- The part shuts an access opening in the rear of a robot's junction box. Behind it lies the inner end of a 350 A welding terminal, so it must stay shut until someone uses a tool.
- Datum: the opening's centre. The opening is 56 mm wide and 32 high.
- Four M4 threads in the box, 76 mm apart across and 60 up.
- The box's machined face is 92 mm wide and 73 high about the datum.
- A rubber gasket, 1.5 mm thick, lies between and is to be squeezed to 1.2.
- No load but the gasket's push and an occasional knock.
- Welding spatter and grinding dust.
- 600 a year.

Nothing pulls on this lid, so what matters is that it stays flat enough to squeeze the gasket evenly. A 2 mm plate of DC01 shrugs off spatter, but over a span of 76 mm it doesn't stay flat on solid rubber. Squeezed by a fifth, even a soft grade (E about 2 MPa) pushes with 0.4 MPa, which is 8 N/mm along a land 20 mm wide. Half the lid, 36 mm wide with I = 24 mm⁴, would bow by 5 × 8 × 76⁴ / (384 × 210 000 × 24) = 0.7 mm. That is more than twice the 0.3 mm of squeeze, so the gasket would lie nearly slack between the screws. So the gasket's designer is asked for soft closed-cell EPDM sponge, still 1.5 mm thick: it pushes with about 0.035 MPa, and the lid then bows by only 0.06 mm. But over 4700 mm² that is 164 N, or 41 N on each screw, too little to keep it tight, and a firm turn would crush the sponge. So the same designer is asked to widen the gasket's four screw holes to 8 mm and to put a steel ring in each, 1.2 mm thick, 4.3 mm inside and 8 outside: the lid stops on the rings at 1.2 mm, and the screws can be drawn tight. Round its own 4.5 mm holes the lid rests on each ring with a rim 1.75 mm wide.

It is laser cut to 90 × 72 mm with 3 mm corners, just inside the box's face. That gives the gasket a land of 17 mm at the sides of the opening and 20 above and below. Four 4.5 mm holes take the M4 screws, which keep live metal behind a tool.

The holes lie 7 and 6 mm from the edges, so the 7.6 mm heads of button screws rest wholly on the plate. There are no bends and no threads. After cutting, the lid is only tumbled and painted.

The model, in build123d:

```python
"""Rear lid. Its origin is the middle of the face on the gasket, in line with the opening's centre; z points out of the box and y down.
REAR_LID_AT is the opening's centre in the robot's coordinates."""

import math
from collections import namedtuple
from build123d import *

UP, DOWN = Vector(0, 0, 1), Vector(0, 0, -1)
BACK = Vector(-1, 0, 0)
CLEARANCE = {3: 3.4, 4: 4.5, 5: 5.5, 6: 6.6, 8: 9, 10: 11, 12: 13.5, 16: 18}


def sin(degrees):
    return math.sin(math.radians(degrees))


def cos(degrees):
    return math.cos(math.radians(degrees))


def plane(at, way):
    """The plane through a point that looks along way."""
    return Plane(origin=at, x_dir=(0, 1, 0) if abs(way.X) > 1e-6 else (1, 0, 0), z_dir=way)


def spots(at, way, pairs):
    return [plane(at, way).from_local_coords(pair) for pair in pairs]


def grid(at, way, across, along):
    return spots(at, way, [(u * across / 2, v * along / 2) for u in (-1, 1) for v in (-1, 1)])


def oblong(w, h, r, u=0, v=0):
    return [(u + a * (w / 2 - r), v + b * (h / 2 - r), r) for a, b in ((-1, -1), (1, -1), (1, 1), (-1, 1))]


def arcs(circles):
    """For each circle of an outline: where its arc starts, its middle and its end."""
    ways = [math.degrees(math.atan2(b[1] - a[1], b[0] - a[0]) + math.asin((a[2] - b[2]) / math.dist(a[:2], b[:2]))) for a, b in zip(circles, circles[1:] + circles[:1])]
    found = []
    for (u, v, r), come, go in zip(circles, ways[-1:] + ways, ways):
        turn = (go - come) % 360 if r >= 0 else -((come - go) % 360)
        found.append([(u + r * sin(come + turn * f), v - r * cos(come + turn * f)) for f in (0, 0.5, 1)])
    return found


def outline(circles):
    bends, edges = arcs(circles), []
    for (start, middle, end), following in zip(bends, bends[1:] + bends[:1]):
        if math.dist(start, end) > 1e-6:
            edges.append(Edge.make_three_point_arc(start, middle, end))
        edges.append(Edge.make_line(end, following[0]))
    return Face(Wire(edges))


def rod(d, at, way, length):
    return Solid.make_cylinder(d / 2, length, plane(at, way))


Screws = namedtuple("Screws", "points way m length grip standard", defaults=("ISO4762",))
BUTTON = "ISO7380"
Holes = namedtuple("Holes", "points way d depth kind fine lead", defaults=("drill", 0, 0))  # drill, sink (it ends in the drill's point), flat, ream, bottom (reamed down to the point) or tap; the pitch of a fine thread; a countersunk mouth


def cleared(screws, sunk=0):
    return Holes([Vector(p) + screws.way * sunk for p in screws.points], screws.way, CLEARANCE[screws.m], screws.grip + sunk + 0.5)


def bores(holes):
    """Plain holes, for sheet and for bought parts."""
    return [rod(holes.d, p, -holes.way, holes.depth) for p in holes.points]


def local(frame, holes):
    """Holes of a link, in the coordinates of a flat piece that lies on frame."""
    return Holes([frame.to_local_coords(Vector(p)) for p in holes.points], UP if holes.way.dot(frame.z_dir) > 0 else DOWN, *holes[2:])


def cover_sheet(shape, frame, thick, screws, *holes):
    with BuildPart() as cover:
        extrude(outline(shape), amount=thick)
        for each in (cleared(screws), *holes):
            add(bores(local(frame, each)), mode=Mode.SUBTRACT)
    return cover.part


JUNCTION_REAR = -188
LID_THICK = 2
GASKET_GAP = 1.2  # set by the steel rings in the gasket's screw holes
REAR_LID_AT = Vector(JUNCTION_REAR, -117, 199)
REAR_LID_SIZE = (90, 72)
REAR_LID = plane(REAR_LID_AT + BACK * GASKET_GAP, BACK)
REAR_LID_SCREWS = Screws(grid(REAR_LID.origin + BACK * LID_THICK, BACK, 76, 60), BACK, 4, 10, LID_THICK + GASKET_GAP, BUTTON)

result = cover_sheet(oblong(*REAR_LID_SIZE, 3), REAR_LID, LID_THICK, REAR_LID_SCREWS)
```
